The top of an engraver's head needs a cover that also frames its keys. Take the centre of the cover's underside as datum, front at -y.

It drops into an opening 161.6 mm square at the bottom and 161.8 at the top, with corners of 4 mm radius, and ends flush 4.5 mm up. A plate lies 0.2 mm beneath. The plate is open across x ±66 from y -66 to -24.8 and from 40.8 to 61, on the left from x -70 to -38.5 and y -12 to 33, and also under the keys. Parts may hang 4 mm into the front opening and 8 mm into the rear one, except that plugs stand 2.9 mm below the datum in the 3.5 mm of both nearest the keys, and a lead crosses the rear one at x 14, 4.7 mm down.

Tapping screws, 2.9 x 9.5, come from below at x ±48, y -73 and 68, through 2 mm floors whose tops lie at -7.5. Each floor closes a round cup in the plate, 6.8 mm wide at the mouth and 6.7 at the bottom. Six other screw tips rise 0.2 mm above the datum at x -35 and 60 with y -21 and 37, and at (-14, -12) and (14, 12).

Soft keys stand 3.7 mm high: a rounded bar 48 x 9 at the centre, and 16 x 9 keys at y ±14.5. A thumb may press with 30 N at y -29. No screw or moulding mark may show on top.

The visible face decides how this part is moulded. It is ABS, parted at the underside, and the plastic enters through a blade, 1.2 mm thick and 4.5 mm wide, that hangs in the rear opening, so the gate mark stays hidden.

At 161.2 mm square, the lid has a gap of 0.2 to 0.4 mm all round. Its floor is 2 mm thick, sunk 2.5 mm in two steps, so the keys stand 1.7 mm proud. The rim would be 4.5 mm of solid plastic and show sink marks; a groove 1.5 mm wide and deep cores it from below.

Where the plate beneath is open, the floor has to carry the thumb itself. A rib 3 mm deep crosses the front and the rear opening, the front one 16 mm from the 30 N; the left opening, 31.5 mm wide, has no rib. That load still needs a test.

Four bosses take the hidden screws, with pilot holes 8.2 mm deep for 7.5 mm of screw. Their walls are 2.05 mm thick, and a 2 mm floor bears only about 1.2 mm without a sink mark, so plain bosses would show on top. A ring groove round each foot, 1 mm wide and 0.6 mm deep into the floor, brings the thickest spot there from 2.4 mm down to 2.2, the same as under a 1.2 mm wall. That is still a little over the floor's 2 mm, so the first mouldings must be checked for marks above the bosses. The gate's blade is thin for the same reason: a round post, 2.6 mm of solid plastic, would show too, and the blade gives the plastic as much room. Conical recesses 0.8 mm deep clear the six screw tips. The key openings have 0.3 mm of play all round.

The part in FreeCAD (millimetres):

```python
"""Lid."""

import FreeCAD as App
import Part
from FreeCAD import Vector
from math import radians, sqrt, tan

WALL = 2
RIB = 1.4
DRAFT = 0.5  # degrees, on the deep moulded faces
PILOT_D = 2.3
PILOT_DEPTH = 8.2
BOSS_D = 6.4
LID_BOSSES = [(x, y) for x in (-48, 48) for y in (-73, 68)]
LID_BOSS_H = 7.5
LID_W = 161.2
LID_R = 3.7
LID_H = 4.5
LID_STEPS, LID_BLEND = ((156, 2.5, 1.3), (153, 1.5, 2.5)), 0.4  # width, corner radius, depth
LID_RIB_X, LID_RIB_Y, LID_RIB_H, TIP_RECESS = 62, (-45, 55), 3, (4.5, 0.8)
LID_GROOVE, LID_GROOVE_DEPTH, GATE, GATE_BLADE = (158.4, 155.4), 1.5, (0, 48), (4.5, 1.2)
FOOT_RING_W, FOOT_RING_DEPTH = 1, 0.6  # groove round each boss's foot, against sink marks on top
KEY_L = 16
KEY_W = 9
KEY_ROW = 14.5
KEY_PLAY = 0.3
KEYS = [(0, 0), (-KEY_L, 0), (KEY_L, 0), (0, -KEY_ROW), (0, KEY_ROW)]
KEY_BOSSES = [(-14, -12), (14, 12)]
BOARD_HOLE_X = (-35, 60)
BOARD_HOLE_Y = (-21, 37)
BOARD_HOLES = [(x, y) for x in BOARD_HOLE_X for y in BOARD_HOLE_Y] + KEY_BOSSES
LEAN = tan(radians(DRAFT))


def rounds(points, z, d, height, draft=DRAFT):
    """Round bosses or holes that are d across at level z."""
    top_r = d / 2 - abs(height) * tan(radians(draft))
    way = Vector(0, 0, 1 if height > 0 else -1)
    return [Part.makeCone(d / 2, top_r, abs(height), Vector(x, y, z), way) for x, y in points]


def pilots(points, z, depth, d=PILOT_D):
    """Cored holes for tapping screws, d across at half their depth."""
    return rounds(points, z, d + abs(depth) * LEAN, depth)


def rectangle(xs, ys, z, r=0):
    """A level rectangular wire, with corners of radius r."""
    (x0, x1), (y0, y1) = xs, ys
    if not r:
        return Part.makePolygon([Vector(x, y, z) for x, y in ((x0, y0), (x1, y0), (x1, y1), (x0, y1), (x0, y0))])
    k = r * (1 - sqrt(0.5))
    curves = [
        Part.LineSegment(Vector(x0 + r, y0, z), Vector(x1 - r, y0, z)),
        Part.Arc(Vector(x1 - r, y0, z), Vector(x1 - k, y0 + k, z), Vector(x1, y0 + r, z)),
        Part.LineSegment(Vector(x1, y0 + r, z), Vector(x1, y1 - r, z)),
        Part.Arc(Vector(x1, y1 - r, z), Vector(x1 - k, y1 - k, z), Vector(x1 - r, y1, z)),
        Part.LineSegment(Vector(x1 - r, y1, z), Vector(x0 + r, y1, z)),
        Part.Arc(Vector(x0 + r, y1, z), Vector(x0 + k, y1 - k, z), Vector(x0, y1 - r, z)),
        Part.LineSegment(Vector(x0, y1 - r, z), Vector(x0, y0 + r, z)),
        Part.Arc(Vector(x0, y0 + r, z), Vector(x0 + k, y0 + k, z), Vector(x0 + r, y0, z)),
    ]
    return Part.Wire([curve.toShape() for curve in curves])


def block(xs, ys, z, height, draft=DRAFT, r=0):
    """A rib, pad or pocket that spans xs and ys at level z."""
    inset = abs(height) * tan(radians(draft))
    start = rectangle(xs, ys, z, r)
    end = rectangle(
        (xs[0] + inset, xs[1] - inset),
        (ys[0] + inset, ys[1] - inset),
        z + height,
        r - inset if r else 0,
    )
    return Part.makeLoft([start, end], True, True)


def span(middle, width):
    return middle - width / 2, middle + width / 2


def slot(x, y, length, width):
    r = width / 2
    a, b = x - length / 2 + r, x + length / 2 - r
    curves = [
        Part.LineSegment(Vector(a, y - r, 0), Vector(b, y - r, 0)),
        Part.Arc(Vector(b, y - r, 0), Vector(b + r, y, 0), Vector(b, y + r, 0)),
        Part.LineSegment(Vector(b, y + r, 0), Vector(a, y + r, 0)),
        Part.Arc(Vector(a, y + r, 0), Vector(a - r, y, 0), Vector(a, y - r, 0)),
    ]
    return Part.Face(Part.Wire([curve.toShape() for curve in curves]))


def key_outlines(grow=0):
    keys = [slot(0, 0, 3 * KEY_L + 2 * grow, KEY_W + 2 * grow)]
    for x, y in KEYS[3:]:
        keys.append(slot(x, y, KEY_L + 2 * grow, KEY_W + 2 * grow))
    return keys


lid = block(span(0, LID_W), span(0, LID_W), 0, LID_H, 1, r=LID_R)
for w, r, depth in LID_STEPS:
    lid = lid.cut(block(span(0, w), span(0, w), LID_H, -depth, 3, r=r))

# Both edges of the rim, and the inner edge of the step
step_z = LID_H - LID_STEPS[0][2]
step_mid = (LID_STEPS[0][0] + LID_STEPS[1][0]) / 4
rim = [e for e in lid.Edges if abs(e.CenterOfMass.z - LID_H) < 1e-3]
step = [
    e
    for e in lid.Edges
    if abs(e.CenterOfMass.z - step_z) < 1e-3
    and all(max(abs(v.X), abs(v.Y)) < step_mid for v in e.Vertexes)
]
lid = lid.makeFillet(LID_BLEND, rim + step)
lid = lid.cut([key.extrude(Vector(0, 0, WALL)) for key in key_outlines(KEY_PLAY)])

# A groove that cores the rim, a blade for the gate, ribs, bosses in ring grooves for the hidden screws, and room for the six other screw tips
outer, inner = (
    Part.Face(rectangle(span(0, w), span(0, w), 0, r)).extrude(Vector(0, 0, LID_GROOVE_DEPTH))
    for w, r in zip(LID_GROOVE, (3, 1.5))
)
lid = lid.cut(outer.cut(inner))
ribs = [block(span(GATE[0], GATE_BLADE[0]), span(GATE[1], GATE_BLADE[1]), 0, -LID_BOSS_H)]
for y in LID_RIB_Y:
    ribs.append(block(span(0, 2 * LID_RIB_X), span(y, RIB - 0.2), 0, -LID_RIB_H))
lid = lid.fuse(ribs)
lid = lid.cut(rounds(LID_BOSSES, 0, BOSS_D + 2 * FOOT_RING_W, FOOT_RING_DEPTH))
lid = lid.fuse(rounds(LID_BOSSES, FOOT_RING_DEPTH, BOSS_D, -FOOT_RING_DEPTH - LID_BOSS_H))
lid = lid.cut(pilots(LID_BOSSES, -LID_BOSS_H, PILOT_DEPTH))
lid = lid.cut(rounds(BOARD_HOLES, 0, *TIP_RECESS, 30))

result = lid.removeSplitter()
Part.show(result)
```
